A chain drives the rear axle of a small robot vehicle. This is the large sprocket.

- Chain: 06B-1, 9.525 mm pitch, 6.35 mm rollers, 5.7 mm between its inner plates.
- Ratio: 4 to 1 from a 12-tooth sprocket.
- Hub: a 62 mm flange face with a 32 mm spigot, 14 mm long, and four M6 threads on a 48 mm circle.
- The chain's middle plane is 2.5 mm outboard of the flange face.
- The chain case leaves a radius of 86 mm round the axle.
- Torque: 38 N m in steady driving, and 100 N m when the parking brake holds. Speed: 120 rpm, both ways.
- Replaceable without a new hub. Three a year.

Four times 12 gives 48 teeth and a pitch radius of 72.8 mm. With the chain on it the radius is 77 mm, so 9 mm stays free in the case.

A flat disc is enough, as the hub already exists. It is laser cut with its teeth from 5 mm C45 plate, then deburred and blackened. Five millimetres fits between the chain's inner plates, and with one face on the flange it puts the teeth's middle exactly 2.5 mm out, in the chain's plane.

The 32.2 mm bore centres the disc on the spigot, and four 6.6 mm holes take the screws.

The brake's 100 N m pulls the chain with 1.37 kN. The web carries that easily, so eight 24 mm holes take out about 140 g. They leave 12 mm or more between them and over 9 mm of rim under the teeth.

The model, in CadQuery:

```python
"""Axle sprocket."""

import math
import cadquery as cq

CLEAR = {3: 3.4, 4: 4.5, 5: 5.5, 6: 6.6, 8: 9, 10: 10.5}  # clearance holes
PLATE = 5
DRIVE_HUB_SPIGOT = 32
DRIVE_HUB_PCD = 48
CHAIN_PITCH = 9.525
ROLLER_D = 6.35
LARGE_TEETH = 48


def turned(point, degrees):
    angle = math.radians(degrees)
    return point * complex(math.cos(angle), math.sin(angle))


def pitch_radius(teeth):
    return CHAIN_PITCH / 2 / math.sin(math.pi / teeth)


def xy(point):
    return point.real, point.imag


def ring_of(diameter, count, start=0):
    return [xy(turned(diameter / 2, start + 360 * k / count)) for k in range(count)]


def sprocket_teeth(teeth):
    """A sprocket's outline to ISO 606, with a roller's seat on +x."""
    pitch, seat, step = pitch_radius(teeth), 0.51 * ROLLER_D, 360 / teeth
    tip = pitch + 0.22 * CHAIN_PITCH
    lip = pitch + turned(seat, 115 + 45 / teeth)
    crest = turned(tip, step / 2 - math.degrees(0.7 / tip))
    outline = cq.Workplane("XY").moveTo(*xy(lip.conjugate()))
    for k in range(teeth):
        outline = (
            outline.threePointArc(xy(turned(pitch - seat, k * step)), xy(turned(lip, k * step)))
            .lineTo(*xy(turned(crest, k * step)))
            .lineTo(*xy(turned(crest.conjugate(), (k + 1) * step)))
        )
        if k < teeth - 1:
            outline = outline.lineTo(*xy(turned(lip.conjugate(), (k + 1) * step)))
    return outline.close()


DRIVE_HUB_SCREWS = ring_of(DRIVE_HUB_PCD, 4, 45)

sprocket = (
    sprocket_teeth(LARGE_TEETH)
    .extrude(PLATE)
    .faces(">Z")
    .workplane(origin=(0, 0, 0))
    .hole(DRIVE_HUB_SPIGOT + 0.2)
    .pushPoints(DRIVE_HUB_SCREWS)
    .hole(CLEAR[6])
    .polarArray(48, 0, 360, 8)
    .hole(24)
)

result = sprocket
```
